Painted housings are guided sideways into a nest by small blocks, which must not mark them. Each block stands in a pocket 22.2 x 36.2 mm, 2 mm deep, with 5.5 mm corners, whose centre lies 62 mm from the nest's centreline. The housing is 101 mm wide and 47 mm high, and rests on the nest's surface. An M4 thread lies under the middle of each pocket. When the nest turns on its side, two blocks carry a 10 kg load between them, up to 69 N on one. Blocks wear and are changed from above. The yearly need is 480.

Acetal is softer than paint on metal and slides well, so the block is milled from it: 22 x 36 x 12 mm with 5.5 mm corners, to drop into the pocket with 0.1 mm all round. The pocket takes the side load and stops the block turning, so a single screw is enough.

With 2 mm sunk, 10 mm stands above the nest. That guides the housing and leaves most of its side free to be gripped. The inner face lies 51 mm from the centreline, 0.5 mm from the housing. Carrying 69 N on a flat of 25 x 10 mm between its corners, it is pressed with only 0.28 MPa.

The M4 head sits in a counterbore 4.5 mm deep, below the top, where it cannot touch the housing.

The model, in FreeCAD:

```python
"""Locator."""

import FreeCAD as App
import Part
from FreeCAD import Vector

CLEAR = {3: 3.4, 4: 4.5, 5: 5.5, 6: 6.6, 8: 9}
COUNTERBORE = {3: 6.2, 4: 7.6, 5: 9.5, 6: 11, 8: 14.5}
MILL_R = 5.5  # the block's upright corners, the same as the pocket's
LOCATOR = (22, 36, 12)
LOCATOR_SINK = 4.5


w, d, h = LOCATOR
locator = Part.makeBox(w, d, h, Vector(-w / 2, -d / 2, 0))
upright = [e for e in locator.Edges if e.BoundBox.ZLength > h / 2]
locator = locator.makeFillet(MILL_R, upright)

hole = Part.makeCylinder(CLEAR[4] / 2, h)
sink = Part.makeCylinder(COUNTERBORE[4] / 2, LOCATOR_SINK, Vector(0, 0, h - LOCATOR_SINK))
locator = locator.cut(hole).cut(sink)

result = locator
Part.show(result)
```
